Fill the gap between a bought wall saw and the steel strap that holds it.

- The saw has a flat seat on each side, 54 × 18 mm with round ends, and 88 mm over both seats.
- The strap is 90 mm wide inside, so about 1 mm stays open on each side. Both widths vary from one machine to the next.
- Two M8 screws, 36 mm apart on the seat's long axis, pass through each side and clamp strap and saw together.
- The saw shakes, and it cuts with 200 N.
- Dusty sites, some damp.
- 800 a year at the nominal gap.

If the gap stayed open, the screws would bend the strap's sides inward before they clamped anything. A flat packing piece of the right thickness lets them press straight through onto the saw's seat.

It is nominally 1 mm thick, and the fitter picks the thickness that fills the gap on each machine. So the piece has to be cheap in several thicknesses. Laser-cut galvanised sheet suits that, as it needs no coating that would change its size.

The outline is 54 × 18 mm, the size of the seat, so the clamping force spreads over all of it. The corners have a 4 mm radius. Two 9 mm holes, 36 mm apart, clear the M8 screws and leave 4.5 mm of sheet on either side.

The part in CadQuery (millimetres):

```python
"""Saw shim."""

import cadquery as cq

SIDES = (-1, 1)
CLEAR = {3: 3.4, 4: 4.5, 5: 5.5, 6: 6.6, 8: 9, 10: 11}  # ISO 273 medium
SAW_SCREWS = 36
SAW_SHIM = (54, 18, 1)


def plate(size, radius, *holes):
    """A plate with rounded corners; each of holes is a diameter and its places."""
    piece = (
        cq.Workplane("XY")
        .box(*size, centered=(True, True, False))
        .edges("|Z")
        .fillet(radius)
    )
    for d, places in holes:
        piece = piece.cut(
            cq.Workplane("XY").pushPoints(places).circle(d / 2).extrude(size[2])
        )
    return piece


result = plate(SAW_SHIM, 4, (CLEAR[8], [(s * SAW_SCREWS / 2, 0) for s in SIDES]))
```
